This is the swivel pin of a robot vacuum cleaner's front wheel. With z = 0 at the chassis face that rests on it, the chassis bore runs upward for 8.3 mm and tapers from 4.3 to 4.16 mm, with a short cone at each end. An open ring of 0.4 mm wire, 4.5 mm across when free, must sit at the bore's upper end and hold the wheel in, yet let the owner pull it out by hand. Below, the stem is pressed into a plastic fork with a 3.92 mm bore, 5.15 mm deep, whose top lies 1.2 mm under the chassis face. It carries 10 N, 30 N at worst, 6.5 mm off its axis, and side pushes of 10 N at the floor, 25 mm down. It turns in grease, among dust and damp; 100,000 a year.

A small stepped pin with a collar in the middle is a natural cold-headed part: wire of C10C, upset and then rolled, with no bar turned to chips. Nickel plating keeps the damp off.

The shank is 4 mm, so it has 0.16 mm of play at the bore's narrowest. A collar 6.8 mm across and 1.2 mm thick fills the space between fork and chassis and takes the robot's weight; 30 N on about 18 mm² is under 2 MPa. Off the axis that load bends the shank with 195 N mm, and a 10 N side push adds 250, together 445 / 6.3 = 71 MPa.

The ring's groove is 3.2 mm across and 0.8 mm wide, 8.3 mm above the collar. The wire can sink in until it is 4.0 mm across, so it passes the bore both ways. Above it the tip is chamfered to find the hole. The foot, 5 mm long, gets a rolled knurl, so that it can't turn in the fork.

The part in FreeCAD (millimetres):

```python
"""Caster stem. Its knurled foot is pressed into the fork up to the collar, whose top, z = 0, carries the nose. A grip ring in its groove lets the caster pull out by hand.
Shank and collar run in silicone grease.."""

import FreeCAD as App
import Part
from FreeCAD import Vector

CASTER_D = 18
CASTER_ROOF, CASTER_BOSS_TOP, STEM_D, COLLAR_T = 25.2, 33.5, 4, 1.2


def spun(*corners):
    """A section (r, z) revolved about z."""
    points = [Vector(r, 0, z) for r, z in corners]
    face = Part.Face(Part.makePolygon(points + points[:1]))
    return face.revolve(Vector(0, 0, 0), Vector(0, 0, 1), 360)


STEM_Z = CASTER_ROOF - 0.05
STEM_FOOT, STEM_RING, STEM_GROOVE_D = CASTER_D + 1 - STEM_Z, CASTER_BOSS_TOP - CASTER_ROOF, STEM_D - 0.8
STEM_PROFILE = [
    (0, STEM_RING + 1.8),
    (STEM_D / 2 - 0.6, STEM_RING + 1.8),
    (STEM_D / 2, STEM_RING + 1.2),
    (STEM_D / 2, STEM_RING + 0.4),
    (STEM_GROOVE_D / 2, STEM_RING + 0.4),
    (STEM_GROOVE_D / 2, STEM_RING - 0.4),
    (STEM_D / 2, STEM_RING - 0.4),
    (STEM_D / 2, 0),
    (3.4, 0),
    (3.4, -COLLAR_T),
    (STEM_D / 2, -COLLAR_T),
    (STEM_D / 2, STEM_FOOT + 0.4),
    (STEM_D / 2 - 0.4, STEM_FOOT),
    (0, STEM_FOOT),
]

stem = spun(*STEM_PROFILE)

result = stem
Part.show(result)
```
